- Guides one wing panel onto the next when a large flying wing is put together on the airfield.
- It sits in the free end of a thin steel splice tube. Two splice sizes occur: outside 200.0 mm with bore 197.26 mm, and outside 200.4 mm with bore 197.66 mm. One nose should serve both.
- The panel's aluminium spar tube slides over it. Its bore is 200.4 mm on the smaller splice and 200.8 mm on the larger. Its thin end may be slightly oval.
- The nearest cross pin is 230 mm back from the splice's end.
- Loads: pushes and knocks during joining; none in flight.
- Twelve a year, flown at -70 °C.

A crew holding a long panel cannot aim within 0.2 mm, so the nose has to catch the spar early. A cone 30 mm long grows from 179.6 to 199.6 mm across. It catches a spar that is up to 10 mm off centre, and presses an oval end round as it slides on. Its base stays 0.4 mm under the smaller splice's diameter, so at its drawn size it never touches the spar once joined. But a square splice end then stands proud of the cone, by 0.2 mm on the smaller splice and 0.4 mm on the larger, and a spar that rests on the cone, or is still oval, butts against it. The nose alone does not lead the spar over this step, so the splice's designer is asked for a bevel all round the splice's outer edge, 0.8 mm deep and 3 mm long, cut before the nose goes in. The bevel starts at 198.4 mm across on the smaller splice and 198.8 mm on the larger, both under the cone's 199.6 mm, so the spar passes from the cone onto a slope. It leaves 0.57 mm of the splice's wall for the shoulder to stop against.

A spigot 12 mm deep and 197.06 mm across goes into the splice. It leaves 0.1 mm for glue all round in the smaller bore and 0.3 mm in the larger, so one nose fits both. A print this wide can come out 0.3 %, or 0.6 mm, off across: try each spigot in its splice, sand it if it is tight, and centre it with shims while the glue sets. The cone's base can likewise come out at 200.2 mm, which is wider than the smaller splice and would touch the spar: measure it too, and sand it down to 199.6 mm if it is over. The shoulder stops against the splice's end.

The spigot's wall is 4 mm and the middle is open, which keeps a ring of this size light. Printed PA12 suits twelve a year and slides on aluminium without scoring it.

The part in build123d (millimetres):

```python
"""Splice nose. Bonded in the free end of a pinned splice; it leads the outer panel's spar on, and rounds it. The shoulder is z = 0."""

from build123d import *

BOND = 0.1
SLIDE = 0.2
SPAR_D = 203.2
HEAVY_WALL = 1.4
PINNED_T = 1.37
OUTER_SPLICE_D = SPAR_D - 2 * (HEAVY_WALL + SLIDE)
LEAD_IN = 30


def revolved(profile):
    """A turned body about Z from its (radius, z) corners."""
    with BuildPart() as body:
        with BuildSketch(Plane.XZ):
            Polygon(*profile, align=None)
        revolve(axis=Axis.Z)
    return body.part


# The rim stands above the low end of the bevel asked for on the splice's outer edge, 0.8 deep and 3 long
rim, spigot, wall, deep = OUTER_SPLICE_D / 2 - SLIDE, OUTER_SPLICE_D / 2 - PINNED_T - BOND, 4, 12
tip = rim - LEAD_IN / 3

result = revolved([(spigot - 1, -deep), (spigot, 3 - deep), (spigot, 0), (rim, 0), (tip, LEAD_IN), (tip - wall, LEAD_IN), (spigot - wall, 0), (spigot - wall, -deep)])
```
